This part carries the torque of a robot joint from its reducer into the next limb. Datum: the limb's end face, which the part rests on; plus is toward the reducer.

- Reducer: its turning ring, 84.96 mm across, ends at +5. Twelve M4 × 25 screws on a 77 mm circle, from 15° in 30° steps, and a 3 mm dowel on that circle at 0°.
- Limb: a collar bored 100 mm H7, at least 12 mm deep, with twelve radial M4 × 14 screws at −5.5, from 15° in 30° steps, and a 3.1 mm keyway at 0°, which runs 4.3 mm in from the end face, for a 3 mm dowel. The screws reach in to radius 43.6.
- A 14.94 mm cable tube on the axis is glued in.
- A rubber ring, 107.8 mm inside and 7 mm wide, is stretched on next to the limb.
- Torque is 140 N m, with peaks of 204 N m, and tilt of the same order.
- Two per arm: 2,000 a year.

All the fits share one axis, so I turn the flange from bar. The radial screws hold in a spigot wall only 7.5 mm thick, with 6.4 mm of thread each, so I choose hard 7075-T6.

An 8 mm web takes the reducer's screws. At 204 N m each carries 204 / (12 × 0.0385) = 442 N, which friction of 0.15 holds with 2.9 kN of clamping. Their heads reach radius 42 and clear the spigot's 85 mm bore by 0.5 mm. A recess 2 mm deep centres the reducer's ring.

The spigot is 10.5 mm long and turned 0.01 mm under 100, to h6, so that it slides in and the radial screws draw it tight. The 110 mm rim stretches the rubber ring by 2 %.

The model, in CadQuery:

```python
"""Large output flange. The limb's end face lies at z = -68, and plus z is toward the reducer."""

import math
import cadquery as cq

SPIGOT_PLAY = 0.01
LEAD_IN = 0.5
CLEAR = {2.5: 2.9, 3: 3.4, 4: 4.5, 8: 9}
DOWEL_D = 3
DOWEL_SEAT = 2.98
KEY_BACK = 2.5
KEY_HOLE = 4
PILOT = 2  # depth of the pilots in the stack

tube_r = 7.5
end, gap, bend, branch = 61, 7, 61, 72
collar_r, spigot_bore_r, radial, web = 50, 42.5, (12, 4, 14), 8  # screws: count, M, length
case_r, spline_r, out_pcr, out = 55, 42.5, 38.5, (12, 4, 25)

band_w = branch - bend
spigot_l = band_w - LEAD_IN
z_face = -end - gap  # the next limb's collar bears here
z_out = -end - PILOT  # circular spline on the output flange
z_web = z_out - web


def chamfered(corners):
    """The points of an outline whose corners are (radius, z) or (radius, z, chamfer)."""
    points = []
    for k, (r, z, *cut) in enumerate(corners):
        for other in (corners[k - 1], corners[(k + 1) % len(corners)]) if cut else ():
            share = cut[0] / math.dist((r, z), other[:2])
            points.append((r + (other[0] - r) * share, z + (other[1] - z) * share))
        if not cut:
            points.append((r, z))
    return points


# The reducer's side: seat of the cable tube, pilot of the circular spline, seat of the gap ring.
output_face = [
    (tube_r, z_web, 0.3), (tube_r, z_out, 0.3), (spline_r, z_out),
    (spline_r, -end, LEAD_IN), (case_r, -end, LEAD_IN), (case_r, z_face),
]
spigot, tip = collar_r - SPIGOT_PLAY / 2, z_face - spigot_l
outline = [
    *output_face, (spigot, z_face), (spigot, tip, LEAD_IN),
    (spigot_bore_r, tip, LEAD_IN), (spigot_bore_r, z_web),
]

flange = cq.Workplane("XZ").polyline(chamfered(outline)).close().revolve(360, (0, 0, 0), (0, 1, 0))

# Output screws and their dowel, through the web
out_holes = (
    cq.Workplane("XY", origin=(0, 0, z_out))
    .polarArray(out_pcr, 180 / out[0], 360, out[0])
    .circle(CLEAR[out[1]] / 2)
    .extrude(-web)
)
out_dowel = cq.Workplane("XY", origin=(out_pcr, 0, z_out)).circle(DOWEL_SEAT / 2).extrude(-web)
flange = flange.cut(out_holes).cut(out_dowel)

# Short dowel hole in the spigot, with a drilled point
key_hole = (
    cq.Workplane("XZ", origin=(collar_r, 0, z_face - KEY_BACK))
    .polyline([(0, 0), (0, DOWEL_SEAT / 2), (-KEY_HOLE, DOWEL_SEAT / 2), (-KEY_HOLE - 0.3 * DOWEL_D, 0)])
    .close()
    .revolve(360, (0, 0, 0), (1, 0, 0))
)
flange = flange.cut(key_hole)

# Radial screws of the collar
spigot_wall = collar_r - spigot_bore_r + 0.5
radial_hole = (
    cq.Workplane("YZ", origin=(collar_r - spigot_wall, 0, z_face - band_w / 2))
    .circle(radial[1] / 2)
    .extrude(spigot_wall)
)
for k in range(radial[0]):
    flange = flange.cut(radial_hole.rotate((0, 0, 0), (0, 0, 1), (k + 0.5) * 360 / radial[0]))

result = flange
```
